Three of the six rotors on a toy drone turn clockwise seen from above, and this part gives each of them its lift: about 3.5 g in hover, from a motor that runs at 47,000 rpm with a 30 mm propeller. It goes on a 0.8 mm steel shaft that ends 4.6 mm above the motor cap's flat top, inside a raised ring of 3.7 mm bore and 0.4 mm height on that top, and the next rotors turn at the same level 35 mm away. Customers pull it off and push a new one on by hand, and have to tell it from its anticlockwise twin; 300,000 a year.

The neighbours cap the diameter at 35 mm; 32.4 mm leaves 2.6 mm between tips and stays near the size that the motor likes. Injection-moulded PP bends in a crash where a brittle plastic would snap. Spinning loads it little: 900 × 4922² × (0.0162² − 0.004²) / 2 is about 3 MPa near the root at 47,000 rpm.

Two cambered blades twist from 23° at the hub to 11° at the tip. They are about 0.75 mm thick over most of their length, just above the moulder's 0.7 mm limit for PP, which costs some torque; only edges and tips are thinner.

The 3 mm hub clears the ring. Its bore guides the shaft, then narrows to 0.75 mm for the last 1.2 mm, which grips but should let go at about 20 N. A shoulder 4.1 mm up stops the shaft, so the hub runs 0.5 mm above the cap.

One pip under each blade marks the clockwise hand, on both blades to keep the balance.

CAD program (build123d, mm):

```python
"""Propeller A, drawn about its own axis.

z = 0 is the hub's lower face, 0.5 mm above the motor cap's flat top. LEDGE_Z, MOTOR_BOTTOM_Z, MOTOR_TOP_Z and HUB_BOTTOM_Z
are heights above the ground that the drone stands on; they only serve to find the bore's depth.
"""

import math
from build123d import *

LEDGE_Z = 5.3  # where the soft foot under the motor rests
PIPS = {-1: 1, 1: 2}  # under each blade: one pip for A (clockwise), two for B, its anticlockwise twin
PIP_D = 0.7
PIP_H = 0.15
PIP_PITCH = 1.2
FOOT_EAR_T = 0.8
MOTOR_L = 12
MOTOR_BOTTOM_Z = LEDGE_Z + FOOT_EAR_T
MOTOR_TOP_Z = MOTOR_BOTTOM_Z + MOTOR_L
SHAFT_D = 0.8
SHAFT_OUT = 5.5
HUB_D = 3
HUB_BOTTOM_Z = 19.5
HUB_H = 6.5
HUB_GRIP_D = 0.75
HUB_GRIP_L = 1.2  # pulls off with about 20 N
HUB_BORE_DEPTH = MOTOR_TOP_Z + SHAFT_OUT - HUB_BOTTOM_Z  # the shaft's end stops on a shoulder
HUB_EYE_D = 0.6
BLADE_PLANE = 3.8  # above the hub's lower face
BLADE_T = 0.75
BLADE_EDGE = 0.25
BLADE_CAMBER = 0.05  # of the chord
BLADE_PIP_R = 4
BLADE = ((0.6, 1.15, 1.15, 24, 2), (1.5, 1.2, 1.3, 23, 1.4), (2.1, 1.2, 1.4, 22.5, 1.05), (2.8, 1.25, 1.6, 22, 0.85), (4, 1.35, 1.9, 20, 0.8),
         (6, 1.6, 2.2, 18, BLADE_T), (8, 1.75, 2.4, 16, BLADE_T), (10, 1.85, 2.4, 14.5, BLADE_T), (12, 1.9, 2.2, 13, BLADE_T),
         (13.5, 1.8, 1.95, 12, 0.72), (14.7, 1.55, 1.6, 11.5, 0.65), (15.5, 1.2, 1.2, 11, 0.55), (16, 0.75, 0.75, 11, 0.45), (16.2, 0.35, 0.35, 11, 0.35))


def turned(corners, rounds=()):
    """A body of revolution about z, from (radius, height) corners; rounds are (corner's number, radius)."""
    with BuildPart(mode=Mode.PRIVATE) as body:
        with BuildSketch(Plane.XZ) as profile:
            Polygon(*corners, align=None)
            for corner, radius in rounds:
                fillet(profile.vertices().sort_by_distance((*corners[corner], 0))[0], radius)
        revolve(axis=Axis.Z)
    return body.part


def pip(depth):
    """A small stud that hangs from z = 0."""
    return turned([(0, 0), (0, -depth), (PIP_D / 2 - 0.1, -depth), (PIP_D / 2, 0)])


def mean_line(row, hand):
    """Trailing edge, crest and leading edge of a blade's cambered mean line."""
    radius, lead, trail, angle, _ = row
    at = lambda y, z: Vector(radius, hand * y, BLADE_PLANE + y * math.tan(math.radians(angle)) + z)
    return at(-trail, 0), at(0.6 * lead - 0.4 * trail, BLADE_CAMBER * (lead + trail)), at(lead, 0)


def blade_section(row, hand):
    """A cambered aerofoil across the blade, at its blade angle."""
    halves = [Vector(0, 0, t / 2) for t in (BLADE_EDGE, row[-1], BLADE_EDGE)]
    back, face = ([p + half * side for p, half in zip(mean_line(row, hand), halves)] for side in (1, -1))
    return Wire([Edge.make_spline(back, parameters=[0, 0.6, 1]), Edge.make_line(back[-1], face[-1]),
                 Edge.make_spline(face[::-1], parameters=[0, 0.4, 1]), Edge.make_line(face[0], back[0])])


def hub_bore():
    """The shaft's seat, with a lead-in below, a band that grips and a shoulder; it goes on as the eye in the dome."""
    guide, grip, eye, step = SHAFT_D / 2, HUB_GRIP_D / 2, HUB_EYE_D / 2, HUB_BORE_DEPTH - HUB_GRIP_L
    return turned([(0, 0), (guide + 0.3, 0), (guide, 0.3), (guide, step - 0.2), (grip, step), (grip, HUB_BORE_DEPTH), (eye, HUB_BORE_DEPTH),
                   (eye - 0.02, HUB_H), (0, HUB_H)])


hand = -1

with BuildPart(mode=Mode.PRIVATE) as blade:
    add(Solid.make_loft([blade_section(row, hand) for row in BLADE]))
    with Locations(*[(BLADE_PIP_R + n * PIP_PITCH, 0, BLADE_PLANE + 0.1) for n in range(PIPS[hand])]):
        add(pip(BLADE_T / 2 + PIP_H))
with BuildPart() as body:
    add(turned([(0, 0), (HUB_D / 2 - 0.05, 0), (HUB_D / 2, BLADE_PLANE - 0.8), (HUB_D / 2, HUB_H), (0, HUB_H)], [(1, 0.2), (3, HUB_D / 2 - 0.2)]))
    with PolarLocations(0, 2):
        add(blade.part)
    add(hub_bore(), mode=Mode.SUBTRACT)

result = body.part
```
